On top of our electronic pipette, a thumb wheel selects the mode. It drives the outer shaft of a dual encoder, while a separate push knob sits above it on the inner shaft.

Heights count from the floor of the round well in the cap, which is Ø19.2:
- fixed bushing: Ø7, up to 1.5 mm
- outer shaft: Ø6 with a flat 2.3 mm from the axis, from 1.7 to 6.0 mm
- inner shaft: Ø3.5, passing through and turning on its own
- knob: Ø10.7 at its lower edge, which rests at 8.5 mm and drops 0.5 mm when pressed.

The detents take 12 N·mm, every 18°. Users wear gloves, and a thumb may lean on the wheel with 60 N. The wheel must touch neither cap, bushing nor knob. It lives at 5 to 40 °C and is wiped with 70% ethanol. We need 5,000 a year.

At Ø18 the wheel fills the well but for 0.6 mm all round, and the detent asks only 12/9 = 1.3 N at the rim. Twelve ribs, 0.3 mm proud, give a glove some hold. It is moulded in ABS.

The D-shaped bore carries the torque. It is 0.05 to 0.1 mm clear of the shaft all round, and three small ribs, crushed by 0.1 mm, take up the tolerance of both parts. The bore's roof sits on the shaft's end, which sets the height and takes a leaning thumb: the wheel then hangs 0.7 mm above the well's floor. A recess under the hub clears the bushing by 0.3 mm.

Between hub and rim the wheel is hollow, so that most of the hub, roof and rim is about 1.2 to 1.6 mm thick, which limits sink marks outside. A Ø4 hole passes the inner shaft. The Ø11.1 recess on top surrounds the knob's edge, hiding the gap, and still leaves 0.5 mm beneath the pressed knob.

CAD program (build123d, mm):

```python
"""Wheel. Z = 0 is its lower edge, 0.7 mm above the floor of the cap's well.

WHEEL_Z, KNOB_Z, BUSHING_TOP and OUTER_TOP count from a level 106.5 mm below that floor.
"""

from build123d import *

FINE = 0.5
BASE = (Align.CENTER, Align.CENTER, Align.MIN)
CRUSH_RIB = 0.8
CRUSH = 0.1
KEY_TRAVEL = 0.5
WHEEL = 18
WHEEL_HEIGHT = 8.5
WHEEL_Z = 107.2
KNOB = 10.5
KNOB_Z = 115
BUSHING_TOP = 108
OUTER_SHAFT = 6
OUTER_TOP = 112.5
INNER_SHAFT = 3.5
OUTER_FLAT = 2.3


def turned(*points):
    """A round body about Z from its (radius, height) outline."""
    with BuildPart() as body:
        with BuildSketch(Plane.XZ):
            Polygon(*points, align=None)
        revolve()
    return body.part


def ribbed_bore(diameter, flat, depth):
    """The hole for a flatted shaft, with three crush ribs."""
    reach = CRUSH_RIB / 2 - CRUSH
    with BuildPart() as bore:
        with BuildSketch():
            Circle(diameter / 2 + 0.1)
            split(bisect_by=Plane.YZ.offset(flat + 0.1), keep=Keep.BOTTOM)
        extrude(amount=depth, taper=FINE)
        with Locations((flat + reach, 0)):
            Cylinder(CRUSH_RIB / 2, depth, align=BASE, mode=Mode.SUBTRACT)
        with PolarLocations(diameter / 2 + reach, 2, 120, 240):
            Cylinder(CRUSH_RIB / 2, depth, align=BASE, mode=Mode.SUBTRACT)
    return bore.part


def ribbed_dome(diameter, height, slope, corner, ribs):
    """A tapered knob with a rounded shoulder and grip ribs."""
    with BuildPart() as dome:
        for rib in (0, 0.3):
            r = diameter / 2 - 0.3 + rib
            with BuildSketch(Plane.XZ) as profile:
                Polygon((rib, 0), (r, 0), (r - slope, height - rib), (rib, height - rib), align=None)
                fillet(profile.vertices().group_by(Axis.Y)[-1].sort_by(Axis.X)[-1], corner)
            if rib:
                blade = extrude(amount=0.45, both=True, mode=Mode.PRIVATE)
                with PolarLocations(0, ribs):
                    add(blade)
            else:
                revolve()
    return dome.part


hub, roof = BUSHING_TOP + 0.3 - WHEEL_Z, OUTER_TOP - WHEEL_Z
with BuildPart() as wheel:
    add(ribbed_dome(WHEEL, WHEEL_HEIGHT, 1, 1.8, 12))
    add(turned((0, 0), (7.2, 0), (6.5, roof), (4.4, roof), (4.3, hub), (0, hub)), mode=Mode.SUBTRACT)
    add(ribbed_bore(OUTER_SHAFT, OUTER_FLAT, roof), mode=Mode.SUBTRACT)
    Cylinder(INNER_SHAFT / 2 + 0.25, WHEEL_HEIGHT, align=BASE, mode=Mode.SUBTRACT)
    with Locations((0, 0, KNOB_Z - 2 * KEY_TRAVEL - WHEEL_Z)):
        Cylinder(KNOB / 2 + 0.3, 3, align=BASE, mode=Mode.SUBTRACT)

result = wheel.part
```
